- Takes 63 A from a flat copper bar to a 10 mm² lead, in a plug-on adapter.
- Datum: height forward from the housing's bar plane; z from the bar's upper edge, up positive.
- The bar's face ends at height −0.2. The bar arrives from below, edge first, and must lift the part by 1.2 mm at z −3.5.
- Housing: pocket 11.8 wide, floor at height 2, open between z −17.5 and 7.4, end stop at z 14.2. Two posts end at height 4.2 above the tail, which is the pivot.
- A spring 11 wide presses at z −3.5 with about 50 N and needs a seat it cannot slide out of.
- The lead is welded to the front at z 8.
- Little heat, dry cabinet, few plug-in cycles. 60,000 a year.

Heat decides the section: 11 × 2 mm of ETP copper carries 63 / 22 = 2.9 A/mm², well below the lead's 6.3. At 60,000 a year it is cut and bent in a progressive die, then tumbled and silver-plated to keep the joint's resistance low.

The strip is 35 mm long with a round crest in it, reaching height −1.4. The bar at −0.2 therefore lifts it 1.2 mm. That turns the strip 1.2 / 17.5 rad = 3.9° about its tail end, and a round crest of 4 mm radius keeps touching along a line as it turns.

A gentle 15° slope faces the arriving bar to keep the push low; the far side can be steeper, 30°. The crest's hollow, 2 mm in radius or one thickness, is the spring's seat, so spring and bar press on the same line and the tail stays unloaded. Both ends are flat: the foot rests on the floor, the tail takes the weld.

The model, in build123d:

```python
"""Contact."""

from math import cos, dist, radians, sin, tan
from build123d import *

WALL = 2
PLAY = 0.2
CONTACT_W, CONTACT_T, CONTACT_R, CONTACT_SLOPES, CONTACT_LIFT = 11, 2, 2, (15, 30), 1.2
CREST_H = -CONTACT_LIFT - PLAY
CREST_Z = -3.5
CONTACT_ENDS = (-21, 14)
SIDE = Plane((0, 0, 0), x_dir=(0, -1, 0), z_dir=(-1, 0, 0))  # for profiles in (height, z)


def contact_corners(depth=0):
    """The contact's outline at a depth from its bar side: foot, lead-in slope, crest, slope and welding tail."""
    low, high = (radians(a) for a in CONTACT_SLOPES)
    reach, flat = (CONTACT_R + CONTACT_T - depth) / cos((low + high) / 2), WALL + depth
    h, z = CREST_H + CONTACT_R + CONTACT_T - reach * cos((high - low) / 2), CREST_Z + reach * sin((high - low) / 2)
    return [(flat, CONTACT_ENDS[0]), (flat, z - (flat - h) / tan(low)), (h, z), (flat, z + (flat - h) / tan(high)), (flat, CONTACT_ENDS[1])]


back, front = contact_corners(), contact_corners(CONTACT_T)
with BuildPart() as contact:
    with BuildSketch(SIDE) as profile:
        Polygon(*back, *front[::-1], align=None)
        for corners, radius in ((back[1::2] + front[2:3], CONTACT_R), (front[1::2] + back[2:3], CONTACT_R + CONTACT_T)):
            fillet([v for v in profile.vertices() if any(dist((v.X, v.Y), c) < 0.01 for c in corners)], radius)
    extrude(amount=CONTACT_W / 2, both=True)

result = contact.part
```
